We need the fixed plate at the top of a vertical lift. It carries the air cylinder and ties the guide rods' upper ends to the machine's column. One a machine, 60 a year.

Datum: the cylinder's axis, with +y toward the column. The cylinder stands on top, with a 38 mm boss that goes down into the plate and four M6 threads at (±24, ±24). Two 25 mm guide rods pass at (±90, 5). Their clamping supports bolt on from below, each with M6 screws 28 mm in front of and behind the rod. The column is 80 mm square with 3 mm corner radii, and its front face is at y = 65. Two brackets on its sides rest on the plate, with M6 screws at (±75, 85). Two bundles of driver leads pass at (±56, 48), in grommets for 26 mm holes.

When it lifts against a jam at 6 bar, the cylinder presses on the plate with 990 N. In normal work it pulls up with 295 N.

The plate is a short beam: 990 N in the middle, and rods 180 mm apart. That gives 990 x 180 / 4 = 45 N m. At the cylinder's hole about 63 mm of width is left, so 15 mm of 6061 sees 19 MPa. The thickness also gives the M6 screws 15 mm of thread, so supports and brackets need no nuts.

To reach the brackets, two ears pass either side of the column, with 0.5 mm of clearance at its sides and 4 mm in front. The plate is 230 mm wide at the rods and narrows to 204 at the ears.

The boss hole is 38.2 mm and centres the cylinder. The rod holes are 25.5 mm, deliberately loose, because the clamping supports place the rods. Every corner has a 7 mm radius for the cutter. It is milled from tooling plate, turned over and faced, then anodised.

CAD program (FreeCAD, mm):

```python
"""Head plate. Carries the cylinder; its two ears pass either side of the column.

The cylinder's axis is at x = 0, y = 280 here, and z = 0 is the underside.
"""

import FreeCAD as App
import Part
from FreeCAD import Vector

SIDES = (-1, 1)
CLEAR = {3: 3.4, 4: 4.5, 5: 5.5, 6: 6.6, 8: 9}


def corners(x, y, about=(0, 0)):
    return [(about[0] + i * x, about[1] + j * y) for i in SIDES for j in SIDES]


PROFILE = 40  # T-slot profile 40 x 40, slot 8
HALF = PROFILE / 2
GUSSET_HOLE = 35
COLUMN = 2 * PROFILE
COLUMN_Y = 385
ROD_D = 25
ROD_Y = 285
RODS = [(s * 90, ROD_Y) for s in SIDES]
SUPPORT_HOLES = 28
SUPPORT_SCREWS = [(x, y + s * SUPPORT_HOLES) for x, y in RODS for s in SIDES]
PLATE_T = 15
HEAD_PLATE_W, HEAD_PLATE_Y, HEAD_EAR_X = 230, (240, 385), 102
HEAD_GUSSET_Y = COLUMN_Y - HALF
LEAD_HOLES, LEAD_HOLE_D = [(s * 56, 328) for s in SIDES], 26
CYLINDER_AT = (0, 280)
CYLINDER_HOLES = 24
CYLINDER_BOSS = 38
CYLINDER_SCREWS = corners(CYLINDER_HOLES, CYLINDER_HOLES, CYLINDER_AT)
HEAD_PLATE_HOLES = [
    (CLEAR[6], CYLINDER_SCREWS),
    (6, SUPPORT_SCREWS + [(s * (COLUMN / 2 + GUSSET_HOLE), HEAD_GUSSET_Y) for s in SIDES]),  # tapped
]
HEAD_PLATE_WAYS = [(CYLINDER_BOSS + 0.2, [CYLINDER_AT]), (ROD_D + 0.5, RODS), (LEAD_HOLE_D, LEAD_HOLES)]


def outline(points):
    points = [Vector(x, y, 0) for x, y in points]
    return Part.Face(Part.makePolygon(points + points[:1]))


front, back = HEAD_PLATE_Y
notch, root = COLUMN / 2 + 0.5, COLUMN_Y - COLUMN / 2 - 4
half = [(HEAD_PLATE_W / 2, front), (HEAD_PLATE_W / 2, root - 12), (HEAD_EAR_X, root + 4), (HEAD_EAR_X, back), (notch, back), (notch, root)]
plate = outline(half + [(-x, y) for x, y in half[::-1]]).extrude(Vector(0, 0, PLATE_T))
plate = plate.makeFillet(7, [e for e in plate.Edges if e.BoundBox.ZLength > PLATE_T / 2])

holes = [
    Part.makeCylinder(d / 2, PLATE_T + 2, Vector(x, y, -1))
    for d, points in HEAD_PLATE_WAYS + HEAD_PLATE_HOLES
    for x, y in points
]

result = plate.cut(holes)
Part.show(result)
```
